A wheeled humanoid's thigh consists of two side members that link knee and hip axes 390 mm apart. One design must serve both sides, 600 a year. On one side each axis has a drive output: an 80 mm face with a 28 mm pilot 2 mm high and ten M6 threads on a 66 mm circle. On the other side each has a bearing stub with the same pilot and five of those threads.

The shank's outer face is 80 mm from the leg's middle plane and swings past the member. The knee drive gives up to 453 N m, on one side only, and uneven arm loads twist the thigh. A 1.5 mm aluminium sheet of 122 × 268 mm can be bonded and screwed on outside, centred 187 mm from the knee. A plastic cover takes four M3 screws, 42 mm from the knee at ±48 mm and 332 mm from it at ±54 mm. Two cable clamps with M3 studs sit on the centre line at 44 and 340 mm.

Twist decides the shape. A plain bar 122 mm wide and 12 mm thick has a torsion constant of about 122 × 12³ / 3 = 70,000 mm⁴. A tray 24 mm deep with a 2.5 mm floor and 6 mm walls, closed by the bonded sheet, reaches about 4 × 2,726² / 131 = 227,000 mm⁴ with less metal.

The member is milled from 7075-T6 plate in two set-ups. Its inner face lies 81 mm from the middle plane, 1 mm clear of the shank. At both axes the plate is 12 mm thick. The M6 heads are sunk 6 mm there and clamp on 6 mm of metal, and the 28 mm pilot bore also lets cables through. Beyond these hubs only a 4 mm edge remains, since no load passes there.

The ends have radii of 63 mm at the knee and 71 mm at the hip. Both axes have all ten holes, so the piece fits either side when turned round.

CAD program (CadQuery, mm):

```python
"""Thigh member."""

import math
import cadquery as cq

THIGH = 390
LEAD_IN = 0.3
PITCH = {2.5: 0.45, 3: 0.5, 4: 0.7, 5: 0.8, 6: 1.0, 8: 1.25}
CLEAR = {2.5: 2.9, 3: 3.4, 4: 4.5, 5: 5.5, 6: 6.6, 8: 9.0}
HEAD = {2.5: 4.5, 3: 5.5, 4: 7.0, 5: 8.5, 6: 10.0, 8: 13.0}  # ISO 4762
HEAD_ROOM = 0.6  # a counterbore over its head
THIGH_X, THIGH_T, THIGH_R = 81, 12, (63, 71)  # inner face, thickness, radius at knee and hip
THIGH_WELLS = [(y, z) for z, half in ((42, 48), (332, 54)) for y in (-half, half)]


def facing_x(x, z=0):
    """A workplane that looks along X; its x is level."""
    return cq.Workplane("YZ", origin=(x, 0, z))


def tapped(body, plane, places, m, depth):
    """Threads below the places, drilled three pitches deeper."""
    return body.copyWorkplane(plane).pushPoints(places).cboreHole(m - PITCH[m], m, depth, depth + 3 * PITCH[m])


def rounded_block(plane, w, h, r, length):
    return plane.rect(w, h).extrude(length).edges("|X").fillet(r)


# the output of the drive
PILOT_D = 28
OUT_PCD, OUT_COUNT, OUT_M, GRIP = 66, 10, 6, 6

THIGH_CLAMPS = [(0, z) for z in (44, 340)]
BOX_W, BOX_L, BOX_R, BOX_Z, BOX_DEEP, BOX_WALL, BOX_FLOOR = 122, 268, 18, 187, 24, 6, 2.5  # each member is a closed box against twist
THIGH_EDGE = 4
LID_SCREWS = [(way * (BOX_W - BOX_WALL) / 2, y) for way in (-1, 1) for y in (-114, -38, 38, 114)]

lean = math.asin((THIGH_R[1] - THIGH_R[0]) / THIGH)
(a, b), (c, e) = [(r * math.cos(lean), z - r * math.sin(lean)) for r, z in zip(THIGH_R, (0, THIGH))]
member = (
    facing_x(THIGH_X)
    .moveTo(-a, b)
    .threePointArc((0, -THIGH_R[0]), (a, b))
    .lineTo(c, e)
    .threePointArc((0, THIGH + THIGH_R[1]), (-c, e))
    .close()
    .extrude(THIGH_T)
)

for z, way in ((0, -1), (THIGH, 1)):  # beyond the hubs, only the edge that shows
    corners = [(way * y, way * h) for y, h in ((80, -45), (80, 80), (-80, 80), (-80, -45), (-24, 42), (24, 42))]
    member = member.cut(facing_x(THIGH_X + THIGH_EDGE, z).polyline(corners).close().extrude(THIGH_T))

member = member.union(rounded_block(facing_x(THIGH_X, BOX_Z), BOX_W, BOX_L, BOX_R, BOX_DEEP))
member = member.cut(
    rounded_block(
        facing_x(THIGH_X + BOX_FLOOR, BOX_Z),
        BOX_W - 2 * BOX_WALL,
        BOX_L - 2 * BOX_WALL,
        BOX_R - BOX_WALL,
        BOX_DEEP,
    )
)

# the H7 pilot bores, which the cable passes, and the bolt circles
outer_face = facing_x(THIGH_X + THIGH_T)
member = member.copyWorkplane(outer_face).pushPoints([(0, 0), (0, THIGH)]).hole(PILOT_D)
member = (
    member.faces("<X")
    .edges("%CIRCLE")
    .filter(lambda edge: abs(edge.radius() - PILOT_D / 2) < 0.01)
    .chamfer(LEAD_IN)
)
for z in (0, THIGH):
    member = (
        member.copyWorkplane(facing_x(THIGH_X + THIGH_T, z))
        .polarArray(OUT_PCD / 2, 180 / OUT_COUNT, 360, OUT_COUNT)
        .cboreHole(CLEAR[OUT_M], HEAD[OUT_M] + HEAD_ROOM, THIGH_T - GRIP)
    )

member = tapped(member, outer_face, THIGH_WELLS + THIGH_CLAMPS, 3, 7)
member = tapped(member, facing_x(THIGH_X + BOX_DEEP, BOX_Z), LID_SCREWS, 3, 8)

result = member
```
